This is the cover for the middle of the rear side of a drone's body. The side is hollow and follows an arc about an upright axis behind the aircraft; radii are from that axis, angles from the middle of the side.
- Two level plates, 2 mm thick and 66 mm apart, end at radius 567.3 mm. Their edges should be hidden.
- Each plate has two 4.3 mm holes at ±9°, radius 573.5 mm, to place the cover.
- Posts 10 mm across stand between the plates at ±13.5°, radius 573.5 mm.
- The covers on either side begin at ±13.75°.
- Room behind: to radius 590 mm.
- The upper plate is lowered on after the cover is in place.
- It keeps off rain and spray, but another wall does the sealing.
- 50 a year, so no tooling.

Because the upper plate comes down last, the two plates can trap the cover, and it needs no screws. Fifty a year without tooling points to powder printing in PA12, painted afterwards.

The skin is 2 mm thick with its face at radius 565 mm, just outside the plates. It is 70 mm tall, which covers both plate edges, and spans ±13.25°, about 261 mm.

Two lips, 2 mm thick, lie against the plates' inner faces and reach back to radius 577 mm. They stop at ±12.75°, which leaves 2.5 mm to the posts. Each lip has two 3.4 mm pegs, as long as the plate is thick, that enter the 4.3 mm holes. Their ends are chamfered by 0.5 mm, so that the upper plate finds all its pegs as it is lowered.

The pegs are slim because the two on a lip are 179 mm apart, which powder printing holds to about 0.3%, or ±0.5 mm. Pegs of 4 mm would forgive only ±0.3 mm, and less once painted, so they might not go in; 3.4 mm forgives ±0.9 mm. The pegs are masked when the cover is painted. The cover can shift by up to 0.45 mm along the side, which is little beside the 4.9 mm gaps to the covers on either side.

The part in FreeCAD (millimetres):

```python
"""Rear wall."""

import FreeCAD as App
import Part
from FreeCAD import Vector

Z = Vector(0, 0, 1)
SIDES = (-1, 1)
PLATE_T, BAY_H = 2, 66
WALL_R = 565
WALL_T = 2
WALL_LIP = 10
POST_R = 573.5
POST_ANGLE = 13.5
SEAM_ANGLE = 0.25
PEG_D = 3.4  # slim, since printing holds their spacing only to 0.5 either way; the holes are 4.3. Keep free of paint
CENTRE_PEGS = (-9, 9)


def spun(spot, angle):
    return App.Rotation(Z, angle).multVec(Vector(*spot))


def sector(inner, outer, start, end):
    """Part of a ring, between two angles from +y."""
    middle = (start + end) / 2
    a, b, c = [spun((0, outer, 0), angle) for angle in (start, middle, end)]
    d, e, f = [spun((0, inner, 0), angle) for angle in (end, middle, start)]
    edges = [
        Part.Arc(a, b, c).toShape(),
        Part.LineSegment(c, d).toShape(),
        Part.Arc(d, e, f).toShape(),
        Part.LineSegment(f, a).toShape(),
    ]
    return Part.Face(Part.Wire(edges))


def make_rear_wall():
    """A curved white panel. The origin is the middle of its face, halfway between the plates; the arc's axis stands at y = -565. Its two lips lie between the plates, where pegs catch it."""
    centre, skin, lips = Vector(0, -WALL_R, 0), POST_ANGLE - SEAM_ANGLE, POST_ANGLE - 3 * SEAM_ANGLE
    half = BAY_H / 2 + PLATE_T
    part = sector(WALL_R, WALL_R + WALL_T, -skin, skin).translated(centre - Z * half).extrude(Z * (2 * half))
    added = []
    for side in SIDES:
        level = centre + Z * (side * BAY_H / 2)
        lip = sector(WALL_R + 1, WALL_R + WALL_T + WALL_LIP, -lips, lips).translated(level)
        added.append(lip.extrude(Z * (-side * WALL_T)))
        for angle in CENTRE_PEGS:
            added.append(Part.makeCylinder(PEG_D / 2, PLATE_T, level + spun((0, POST_R, 0), angle), Z * side))
    part = part.multiFuse(added).removeSplitter()
    rims = [
        e for e in part.Edges
        if isinstance(e.Curve, Part.Circle)
        and abs(e.Curve.Radius - PEG_D / 2) < 0.01
        and abs(e.CenterOfMass.z) > BAY_H / 2 + 1
    ]
    return part.makeChamfer(0.5, rims)


result = make_rear_wall()
Part.show(result)
```
